This part holds a small cymbal above a toy drum and lets it rattle. Datum: the top of the drum shell's outer face; Z up.

- The shell is rolled from 0.38 mm sheet to 23.2 mm across, and has a 1.7 mm hole at the datum.
- From Z 0.6 upward, the rims of the two drumheads leave a gap of only 4.4 mm.
- The cymbal is 0.3 mm sheet with a 2.4 mm hole. The underside of its crown rests at Z 7.4.
- It must lie loose and be able to tilt by about 8°.
- A brass knob above it, 3.4 mm high with a 1.56 mm bore, keeps it on and must not clamp it.
- A stick lifts the brim 9 mm from the axis, with at most 2.3 N.
- Indoor use; 50,000 a year.

Every step of this post has one neighbour to serve, and all the steps can be headed from brass C260 wire, which is soft enough to rivet.

- **Tail:** 1.6 mm, through the shell's hole and riveted inside.
- **Foot:** 4.4 mm across and 0.6 mm thick. It spreads the rivet's pull and ends where the drumhead rims begin.
- **Column:** 3 mm, with 0.7 mm to spare on each side between the rims. Its shoulder at Z 7.4 carries the cymbal.
- **Neck:** 2.1 mm across and 0.75 mm long. The cymbal takes 0.3 mm of that and 0.45 mm stays free. Tilting on the 3 mm shoulder, it gets 0.45 / 3 = 0.15 rad, or 8.6°.
- **Top:** 1.6 mm, knurled and chamfered. The knob is pressed down until it stops on the neck, so it cannot pinch the cymbal.

The stick's 2.3 × 9 = 21 N mm puts about 50 MPa on the 1.6 mm tail.

The model, in CadQuery:

```python
"""Cymbal post. The knob is pressed home on the neck, which leaves the cymbal room to rock."""

import cadquery as cq

STIFF = 0.3
HOOP_T = 0.38
LEAD = 0.2  # chamfer on the ends of shafts
DRUM = (-29, 29.5)
HOOP_R = 11.4
CYMBAL_Z = 44
BELL_H = 4.8
POST_D = 3
POST_FOOT = 4.4
POST_NECK = 2.1
RIVET_D = 1.6
CYMBAL_LIFT = 0.45


def stepped(start, *steps):
    """A round piece along Z, from (diameter, length) steps."""
    part = cq.Workplane("XY")
    for diameter, length in steps:
        part = part.union(cq.Workplane("XY", origin=(0, 0, start)).circle(diameter / 2).extrude(length))
        start += length
    return part


def tail(diameter, fitted):
    """The end of a rivet as a step: its head when fitted, else the shank that gives it."""
    return (1.5 * diameter, 0.4) if fitted else (diameter, 0.4 * 1.5**2)


POST_Z = DRUM[1] + HOOP_R + HOOP_T / 2
POST_L, KNOB_H = CYMBAL_Z + BELL_H - STIFF - POST_Z, 3.4
fitted = True

end = tail(RIVET_D, fitted)

result = (
    stepped(
        -HOOP_T - 0.05 - end[1],
        end,
        (RIVET_D, HOOP_T + 0.05),
        (POST_FOOT, 0.6),
        (POST_D, POST_L - 0.6),
        (POST_NECK, STIFF + CYMBAL_LIFT),
        (RIVET_D, KNOB_H + 0.3),
    )
    .faces(">Z")
    .edges()
    .chamfer(LEAD)
)
```
